Under a robot's elbow hangs a small servo motor that needs shelter from spatter and knocks. From the elbow's pivot axis, X forward, Y along the axis, Z up, the motor with its plugs fills X 51 to 112, Y 5 to 75 and Z −41 to 67. It hangs from a gear case whose front face, at X 162, has two M4 threads at Y 30 and 64, Z 77. Another motor, 90 mm square, sits on the pivot axis just behind. A flat steel side will be welded on with its inner face at Y 93.5. The other end stays open; leads leave over that edge and need a hold there. Each of 1,500 robots a year takes one.

One strip of sheet can wrap the motor from below and in front. DC01, 1.5 mm thick, is laser-cut and bent three times. It takes paint and can be welded to the side.

The strip starts at X 47, 2 mm clear of the motor on the pivot. It runs under the plugs at Z −56 and turns up at X 114, about 1 mm ahead of the plugs. From Z 14 it slopes forward to the gear case and ends in an upright lip. The lip lies flat on the case's front face, where two M4 screws hold it and can be reached from ahead.

Across, it reaches from Y −36 to 93.5, where the side meets it. The inside bend radius equals the thickness. Four 3 mm holes near the open edge take cable ties for the leads. Apart from these holes the slope is whole. A slot of 82 x 6 mm across it, below the lip, would let spatter from ahead fly through to the motor, and would leave only 47.5 of the sheet's 129.5 mm to pass a knock on to the lip.

The part in CadQuery (millimetres):

```python
"""Elbow cover."""

import math
import cadquery as cq

NECK_Z = 92
NECK_FRONT = 162
COVER_T, COVER_IN_Y, COVER_Y = 1.5, -36, 95
ELBOW_COVER = [(47, -56), (114, -56), (114, 14), (NECK_FRONT + COVER_T / 2, 62), (NECK_FRONT + COVER_T / 2, 85)]
SCREW_CLEARANCE = 4.5  # M4
TIE_HOLE = 3

COVER_SLOPE = (ELBOW_COVER[3][0] - ELBOW_COVER[2][0], ELBOW_COVER[3][1] - ELBOW_COVER[2][1])

# The section of the sheet, whose middle follows ELBOW_COVER, with sharp corners
half = COVER_T / 2
miter = half * math.tan(math.atan2(COVER_SLOPE[0], COVER_SLOPE[1]) / 2)
offsets = [(0, half), (-half, half), (-half, miter), (-half, miter), (-half, 0)]
upper = [(x + dx, z + dz) for (x, z), (dx, dz) in zip(ELBOW_COVER, offsets)]
lower = [(x - dx, z - dz) for (x, z), (dx, dz) in zip(ELBOW_COVER, offsets)]

width = COVER_Y - COVER_T - COVER_IN_Y
cover = (
    cq.Workplane("XZ", origin=(0, COVER_IN_Y, 0))
    .polyline(lower + upper[::-1])
    .close()
    .extrude(-width)
)

# Bends, with an inside radius of one sheet thickness
inside = [upper[1], lower[2], upper[3]]
outside = [lower[1], upper[2], lower[3]]
for corners, radius in ((inside, COVER_T), (outside, 2 * COVER_T)):
    for x, z in corners:
        middle = (x, COVER_IN_Y + width / 2, z)
        cover = cover.edges("|Y").edges(cq.selectors.NearestToPointSelector(middle)).fillet(radius)

# Cover screws
screw_holes = (
    cq.Workplane("YZ", origin=(NECK_FRONT + COVER_T, 0, 0))
    .pushPoints([(y, NECK_Z - 15) for y in (30, 64)])
    .circle(SCREW_CLEARANCE / 2)
    .extrude(-(COVER_T + 0.5))
)

# Cable tie, on the slope
slope_face = cq.Plane(
    origin=(ELBOW_COVER[2][0], 0, ELBOW_COVER[2][1]),
    xDir=(0, 1, 0),
    normal=(COVER_SLOPE[1], 0, -COVER_SLOPE[0]),
)
tie_holes = (
    cq.Workplane(slope_face)
    .pushPoints([(y, s) for y in (-29, -21) for s in (8, 15)])
    .circle(TIE_HOLE / 2)
    .extrude(COVER_T, both=True)
)

result = cover.cut(screw_holes).cut(tie_holes)
```
